- Foot plate of a 2.3 m humanoid whose weight hangs mostly on a boom.
- Datum: the point under the ankle, on the plate's underside; x to the back, y across.
- On top: two ankle lugs, 9.53 mm thick and 44 mm wide, across the foot at x ±23.8, with M5 threads at y ±13. A heel post with M5 threads at x 52 and 74.
- Below: a rubber tread, glued on flat.
- Toe and heel covers are held from both sides with M3 screws at x −248, −50, 35 and 70, 46 mm from the middle.
- Load: 121 N standing. The ankle drive can press the toe down with 45 N m.
- The foot should be about 400 mm long, and light, since the hip swings it.
- Two a year.

Weight at the foot costs torque at every joint above, so the sole is 6.35 mm 6061-T6, laser cut. It is 398 mm long and 92 mm wide, with the corners cut off at toe and heel.

A 200 × 50 mm window in the forefoot saves 170 g. It leaves two rims 21 mm wide. With the ankle pushing its full 45 N m on the toe, about 37 N m reach the window's rear end: 37,000 / (2 × 21 × 6.35² / 6) = 131 MPa, half the yield of 276 MPa.

The six M5 holes for lugs and heel post are countersunk from below, so the tread lies flat.

The covers' screws go into the plate's edges: eight M3 holes, 9 mm deep, at mid-thickness. They need no brackets, and the 21 mm rims leave room for them beside the window.

CAD program (OpenSCAD, mm):

```openscad
// Sole.

$fn = 96;

THICK = 6.35;
HEAVY = 9.53;
SCREW = 5;
CLEAR = 5.5;
SUNK_HEAD = 2.24;  // ISO 10642, times the thread
FORK_GAP = 38.1;
ANKLE_LUG_SCREW = 13;
SOLE_HALF = 46;
SOLE_OUTLINE = [
    [-286, -20], [-258, -SOLE_HALF], [85, -SOLE_HALF], [112, -18],
    [112, 18], [85, SOLE_HALF], [-258, SOLE_HALF], [-286, 20]
];
SOLE_CORNER = 5;
HEEL_SCREWS = [52, 74];
FOOT_MOUNTS = [-248, -50];
HEEL_MOUNTS = [35, 70];
MOUNT_HOLE = 3;
MOUNT_DEPTH = 9;
eps = 0.01;

// Four points round the origin.
function four_points(pitch, tall) =
    [for (i = [-1, 1], j = [-1, 1]) [i * pitch / 2, j * tall / 2]];

function sole_screws() = concat(
    four_points(FORK_GAP + HEAVY, 2 * ANKLE_LUG_SCREW),
    [for (x = HEEL_SCREWS) [x, 0]]
);

// A polygon with its outer corners rounded.
module outline(corners, radius) {
    offset(r = radius) offset(delta = -radius) polygon(corners);
}

// A hole right through, with a chamfer at the underside; lead is its size.
module sunk_hole(d, lead) {
    rotate_extrude()
        polygon([
            [0, -eps],
            [d / 2 + lead + eps, -eps],
            [d / 2, lead],
            [d / 2, THICK + eps],
            [0, THICK + eps]
        ]);
}

difference() {
    linear_extrude(THICK)
        difference() {
            outline(SOLE_OUTLINE, SOLE_CORNER);
            translate([-150, 0])
                outline([[-100, -25], [100, -25], [100, 25], [-100, 25]], 12);
        }

    for (p = sole_screws())
        translate(p)
            sunk_hole(CLEAR, (SCREW * SUNK_HEAD - CLEAR) / 2);

    for (side = [-1, 1], x = concat(FOOT_MOUNTS, HEEL_MOUNTS))
        translate([x, side * SOLE_HALF, THICK / 2])
            rotate([side * 90, 0, 0])
                translate([0, 0, -eps])
                    cylinder(d = MOUNT_HOLE, h = MOUNT_DEPTH + eps);
}
```
